- Hinge pin between the moving handle and the head of a ratchet cutter.
- From the outer face of the first ear: ear 3.45 mm, space of 13.1 mm, second ear 3.45 mm.
- In the space sit the handle's two cheeks, each 2.28 mm thick and 8 mm apart, with 0.27 mm between cheek and ear.
- All bores are 6.0 mm and in line.
- Load up to 5.2 kN across the pin, shared by the cheeks, while the handle turns 24° on every stroke.
- It goes in from the first ear's side before the second ear is fitted, and must then stay in. It should come out again for repair.
- The first ear's side faces the user and should have no sharp edges.
- Outdoors, with grit; oiled weekly. 20,000 a year.

Bending decides this pin, not shear. From the middle of a cheek to the middle of its ear is 3.1 mm, so each side sees 2,600 × 3.1 = 8.1 Nm. On a 5.95 mm shank that is about 390 MPa. 42CrMo4 at 48 HRC carries it easily and also resists wear from the cheeks.

The shank is ground, with 0.05 mm of play in the bores. A domed head, 8.3 mm across and 2 mm high, stops it on the user's side. At the far end a rolled groove, 5 mm in diameter, takes a standard clip that can be pulled off for repair. The groove starts 20.3 mm from the head, 0.3 mm beyond the second ear, so the clip doesn't squeeze the ears together. The pin ends at 22.5 mm with a rounded edge that leads it through the bores.

Cold heading makes head and shank in one piece.

CAD program (CadQuery, mm):

```python
"""Handle pin."""

import cadquery as cq

FIXED_T = 6.5
RUN = 0.05
PLAY = 0.1
EAR_TOP = 13.5
PIVOT_D = 6
PIN_HEAD, PIN_CLIP = (8.3, 2), (5, 11, 0.7)  # the clip, DIN 6799 5
PIN_GROOVE = EAR_TOP + FIXED_T + 3 * PLAY
PIN_LENGTH = PIN_GROOVE + 2.2


def turned(corners):
    """Revolve a profile of (r, z) corners, each with an optional fillet radius."""
    points = [c[:2] for c in corners]
    profile = cq.Sketch().polygon([*points, points[0]])
    for x, y, *radius in corners:
        if radius:
            corner = cq.selectors.NearestToPointSelector((x, y, 0))
            profile = profile.reset().vertices(corner).fillet(radius[0])
    return cq.Workplane("XZ").placeSketch(profile.reset()).revolve(360, (0, 0, 0), (0, 1, 0))


def groove(r, z, clip):
    """The corners of a clip's groove from z upward, in a shaft of radius r."""
    return [(r, z), (clip[0] / 2, z), (clip[0] / 2, z + clip[2] + RUN), (r, z + clip[2] + RUN)]


def pin_head():
    d, h = PIN_HEAD
    return [(0, -h), (d / 5, -h, 8), (d / 2, -h / 2, 0.6), (d / 2, 0)]


r = (PIVOT_D - RUN) / 2

result = turned([*pin_head(), (r, 0), *groove(r, PIN_GROOVE, PIN_CLIP), (r, PIN_LENGTH, 0.5), (0, PIN_LENGTH)])
```
